Motor shaft and encoder spindle are joined by a sprung plastic cross-slider, with this part on each shaft end, so 40,000 are needed a year. From the face toward the slider, the shaft's stub reaches 5.5 mm deep, 7.97 across with a flat 3.3 from its axis, and behind it lies, on the spindle, a bearing whose inner ring, 10.5 across, is all that may be touched, and on the motor shaft a shoulder 19 across; the slider brings two opposite lugs with square corners, 3 long and reaching from radius 7.1 to 15, which need flanks 4 apart and half a millimetre to slide along them, and a 2 mm peg at radius 10, 45° from the lugs, which wanders a few tenths. It must go together at one angle only, turns greased at 2000 rpm inside a 32 mm bore, and takes about 9 N from each lug's spring.

All features run along one axis, the loads are small and the flanks must be smooth for the slider, so the part is pressed from steel powder, sintered and tumbled.

A plain two-pronged fork would let the lugs enter beside the prongs. A full disc 30 mm across and 5 mm thick leaves them only the two 4 mm slots, and clears the 32 mm bore by 1 mm. The slots start at radius 6.1 with 0.4 mm corners and are open at the rim. Their flanks are straight from radius 6.5, which gives the lugs 0.6 mm to slide inward, and 2.1 mm of wall is left to the bore. Slots from 6.5 with 0.8 mm corners would be straight only from 7.3, and the lugs' square corners at 7.1 would foul the curves by 0.03 mm before they slid at all. A single 3.4 mm hole takes the 2 mm peg with 0.7 mm to spare all round, so the peg sets the angle but never drives. The edges of disc and slots on the slider's side have 0.4 mm of lead-in.

The bore is 8 mm with a flat at 3.33 mm, which leaves a thin gap for glue, while the flat carries the torque. On the back a collar 10.4 mm across and 0.5 mm high touches only the inner ring of the spindle's bearing, or the motor shaft's shoulder.

CAD program (CadQuery, mm):

```python
"""Coupling hub."""

import math
import cadquery as cq

GLUE_GAP = 0.03  # between stub and bore, on the diameter and at the flat
STUB_D = 8 - GLUE_GAP
STUB_FLAT = 3.3
FORK_SPAN, FORK_T, FORK_COLLAR_D, FORK_COLLAR_H, FORK_LEAD_IN, LUG_W = 30, 5, 10.4, 0.5, 0.4, 4
FORK_SLOT_FROM, FORK_SLOT_R = 6.1, 0.4  # flanks straight from 6.5: the lugs' square corners, at 7.1, can slide 0.6 inward
FORK_L = FORK_T + FORK_COLLAR_H
INDEX_HOLE = 3.4
INDEX_R = 10
INDEX_ANGLE = 45


def polar(r, degrees):
    return r * math.cos(math.radians(degrees)), r * math.sin(math.radians(degrees))


def fork():
    slots = (
        cq.Workplane("XY")
        .pushPoints([(FORK_SPAN / 2, 0), (-FORK_SPAN / 2, 0)])
        .rect(FORK_SPAN - 2 * FORK_SLOT_FROM, LUG_W)
        .extrude(FORK_T)
        .edges("|Z")
        .fillet(FORK_SLOT_R)
    )
    return cq.Workplane("XY").circle(FORK_SPAN / 2).extrude(FORK_T).cut(slots)


hub = (
    fork()
    .faces("<Z")
    .edges()
    .chamfer(FORK_LEAD_IN)
    .faces(">Z")
    .workplane(origin=(0, 0, 0))
    .pushPoints([polar(INDEX_R, INDEX_ANGLE)])
    .hole(INDEX_HOLE)
)

collar = cq.Solid.makeCone(
    FORK_COLLAR_D / 2 + 0.1, FORK_COLLAR_D / 2, FORK_COLLAR_H, pnt=cq.Vector(0, 0, FORK_T)
)
hub = hub.union(cq.Workplane(obj=collar))

flat = (
    cq.Workplane("XY")
    .box(STUB_D, STUB_D, FORK_L, centered=(False, True, False))
    .translate((STUB_FLAT + GLUE_GAP, 0, 0))  # the flat that drives it
)
bore = cq.Workplane("XY").circle((STUB_D + GLUE_GAP) / 2).extrude(FORK_L).cut(flat)

result = hub.cut(bore)
```
